When a therapy glove curls a finger, something has to take the fingertip along. This part holds the pad of the finger from below.

- Datum: the centre of the round fingertip, on the finger's middle line.
- It joins a cover on the finger's back. The cover's inside is 11 mm in radius, also round the tip, and its sides reach 6 mm below the middle line. This part goes inside it, with a 6 mm overlap.
- Seams press the cloth by about 0.3 mm.
- The finger's last joint lies at least 21 mm behind the datum and must bend freely to 90°.
- Finger girth is 70 to 75 mm.
- Load: 1 N on the pad, from a held ball or cup, in either direction.
- Skin contact, sweat, hand washing.
- Needed: 40,000 a year, for four fingers of each glove.

The pad must feel an object through the pocket, and the pocket must stretch over girths of 70 to 75 mm. Nylon-faced neoprene of 1.5 mm suits both. Hot-stretching it over a fingertip form gives a closed round end with no seam under the pad.

The inside radius is 9.8 mm, so the outside is 11.3 mm and presses 0.3 mm into the 11 mm cover all round. Straight sides run 3 mm down from the middle line before the half round begins. They add girth, and with the top of the curve they give the 6 mm lap for the seam.

From the inside of the round end to the open rim the pocket is 15.8 mm deep. The rim is square and lies 6 mm behind the datum, so at least 15 mm stays clear in front of the joint. At 90° the fold takes up as much length as the underside hangs below the joint, 14.3 mm, which leaves 0.7 mm to spare. A pocket 22 mm deep would keep only 8.8 mm clear: its rim would lie 5.5 mm too far back and be pinched there.

The model, in CadQuery:

```python
"""Slim pocket. The origin lies 3 mm below the datum, y toward the fingertip and z toward the palm."""

import cadquery as cq

CLOTH = 1.5
SQUEEZE = 0.3  # by which a seam presses into the cloth
LAYER = CLOTH - SQUEEZE  # every seam of a digit is a lap: of two layers, the inner lies so far inside the outer
POCKET_LENGTH = 15.8  # its rim, 6 mm behind the datum, stays out of the last joint's fold at 90 degrees
UNDER_DROP = 3
SLIM = 11


def fingertip(radius, length, wall):
    """The pad of a fingertip: half a round along y that ends in a ball about the origin, on straight sides."""
    tip = (
        cq.Workplane("XY")
        .moveTo(0, -length)
        .lineTo(radius, -length)
        .lineTo(radius, 0)
        .tangentArcPoint((0, radius), relative=False)
        .close()
        .revolve(180, (0, 0), (0, -1))
    )
    sides = (
        cq.Workplane("XY")
        .moveTo(-radius, -length)
        .lineTo(radius, -length)
        .lineTo(radius, 0)
        .threePointArc((0, radius), (-radius, 0))
        .close()
        .extrude(-wall)
    )
    return tip.union(sides)


radius = SLIM

inside = radius - LAYER
piece = fingertip(inside + CLOTH, POCKET_LENGTH - inside, UNDER_DROP).cut(
    fingertip(inside, POCKET_LENGTH, 2 * UNDER_DROP)
)

result = piece
```
